- A turning input shaft needs a front bearing, and this small piece provides it on the end of a fixed beam.
- Datum: the beam's end face (x = 0), on the axis of its friction stud, which is 4.9 mm long and fits a 7.8 mm hole.
- The shaft comes from the other side on the same axis. It is cross-shaped, 7.6 mm over the ribs, ends at x = 5.1 and turns both ways by hand with up to 5 N sideways.
- A pinion on the shaft starts at x = 13.4. A gear turns 7.3 mm below the axis.
- Other kit pieces with 7.8 mm holes should plug on at both sides, at x = 5, with their faces 5 mm from the axis.
- Indoor toy, 50,000 a year.

Stud and shaft share one axis and meet near x = 5, so a single through hole in a 10 mm barrel serves both. The hole is 7.8 mm at mid-length. Its front half grips the stud's ribs, and its rear half gives the shaft 0.2 mm of play. At 5 N and hand speed the plain hole needs no bush.

The barrel is about 9.8 mm across, a 1 mm wall, and stays clear of the gear below. On each side a 9.6 mm boss brings a flat seat out to 5 mm from the axis, with a 4.9 mm stud on it for other pieces.

ABS suits the springy wall round the stud. The mould draws along the barrel and parts through both side studs. Their ribs and caps are drafted that way, so it needs no slides.

CAD program (build123d, mm):

```python
"""Nose connector. A barrel with a stud on each side. Half of its hole sits on the fixed beam's stud, half is the input shaft's front bearing. The origin is the middle of the barrel, at the brief's x = 5, and z runs along the brief's x."""

import functools
import math
from build123d import *

GRID = 10  # hole pitch and beam section
HALF = GRID / 2
BORE = 7.8  # the kit's round hole
MOUTH_D, MOUTH_DEPTH = 8.3, 0.8
TUBE_D = 9.8  # outside of the tube round a hole
WALL = 1
DRAFT, ROUND_DRAFT, POCKET_DRAFT = 0.5, 0.75, 1  # flat sides; holes and arcs; pockets and studs
SLOPE, POCKET_SLOPE = math.tan(math.radians(DRAFT)), math.tan(math.radians(POCKET_DRAFT))
LEAD = 0.3  # lead-in chamfer
EDGE = 0.2  # edge radius
GRIP = 0.05  # interference over the four ribs of every peg and stud; the hole's thin wall is their spring, and lets go at about 25 N
SLIP = 0.05  # clearance of the faces that only guide them
STUD_L, STUD_CAP, STUD_RIB = 4.9, 1.3, 1.2
BOSS_D = 9.6  # nose connector's stud seats
UP = (Align.CENTER, Align.CENTER, Align.MIN)


def facing(origin, normal, x_dir=None):
    """The place of a feature on a face with that outward normal."""
    return Plane(origin=origin, x_dir=x_dir, z_dir=normal).location


def turned(points):
    """A solid of revolution about z, from its (radius, height) outline."""
    with BuildPart() as solid:
        with BuildSketch(Plane.XZ):
            Polygon(*points, align=None)
        revolve(axis=Axis.Z)
    return solid.part


def hole_radius(depth):
    """A kit hole is narrowest at half a beam's depth; studs and pegs have the same taper."""
    return BORE / 2 + (HALF - depth) * math.tan(math.radians(ROUND_DRAFT))


@functools.cache
def socket(depth):
    """The room of a kit hole below a face at z = 0: mouth, lead-in and seat."""
    step = MOUTH_DEPTH + EDGE
    return turned([(0, 0), (MOUTH_D / 2, 0), (MOUTH_D / 2 - 3 * MOUTH_DEPTH * POCKET_SLOPE, -MOUTH_DEPTH),
                   (hole_radius(step), -step), (hole_radius(depth), -depth), (0, -depth)])


def through_hole(centre, axis):
    """Cuts a kit hole with a mouth at each end through the piece being built."""
    with Locations(*[facing(Vector(centre) + Vector(axis) * side * HALF, Vector(axis) * side) for side in (1, -1)]):
        add(socket(HALF), mode=Mode.SUBTRACT)


def plug_side(start, end, fit):
    """The (radius, height) outline of a stud or peg up to its lead-in; fit is what it has more than the hole."""
    tip = hole_radius(end) + fit / 2
    return [(hole_radius(start) + fit / 2, start), (tip, end - LEAD), (tip - LEAD, end)]


def drafted(start, end, half_width):
    """An outline from start to end along y that is longest at x = 0 and drafted toward both sides."""
    lean = half_width * POCKET_SLOPE
    return [(0, start), (half_width, start + lean), (half_width, end - lean), (0, end), (-half_width, end - lean), (-half_width, start + lean)]


@functools.cache
def stud():
    """The kit's stud on z = 0: four ribs that grip, under a round cap that guides. Its mould opens along x."""
    cap = STUD_L - STUD_CAP
    ribs = [(hole_radius(z) + GRIP / 2, z) for z in (-WALL, cap - LEAD)]
    with BuildPart() as plug:
        with BuildSketch(Plane.XY.offset(-EDGE)):
            Polygon(*drafted(-STUD_RIB / 2, STUD_RIB / 2, HALF), align=None)
            Rectangle(STUD_RIB, GRID)
        extrude(amount=STUD_L)
        with BuildSketch(Plane.XZ):
            Polygon(*drafted(cap, STUD_L, HALF), align=None)
        extrude(amount=HALF, both=True)
        add(turned([(0, -WALL), *ribs, *plug_side(cap - SLIP, STUD_L, -SLIP), (0, STUD_L + WALL)]), mode=Mode.INTERSECT)
    return plug.part


def stud_seat(diameter, height):
    """A round boss on z = 0 with a drafted face. Its mould opens along x."""
    with BuildPart() as boss:
        Cylinder(diameter / 2, height, align=UP)
        with BuildSketch(Plane.XZ):
            Polygon(*drafted(-WALL, height, HALF), align=None)
        extrude(amount=HALF, both=True, mode=Mode.INTERSECT)
        fillet(boss.edges().filter_by(GeomType.ELLIPSE), EDGE)
    return boss.part


def stud_on(seat, outward):
    """Adds a stud to the piece being built, whose mould opens along z."""
    with Locations(facing(seat, outward, (0, 0, 1))):
        add(stud())


with BuildPart() as nose:
    with BuildSketch():
        Circle(TUBE_D / 2 + HALF * SLOPE)
    extrude(amount=HALF, both=True, taper=DRAFT)
    for side in (1, -1):
        with Locations(facing((0, 0, 0), (0, side, 0), (0, 0, 1))):
            add(stud_seat(BOSS_D, HALF))
        stud_on((0, side * HALF, 0), (0, side, 0))
    through_hole((0, 0, 0), (0, 0, 1))

result = nose.part
```
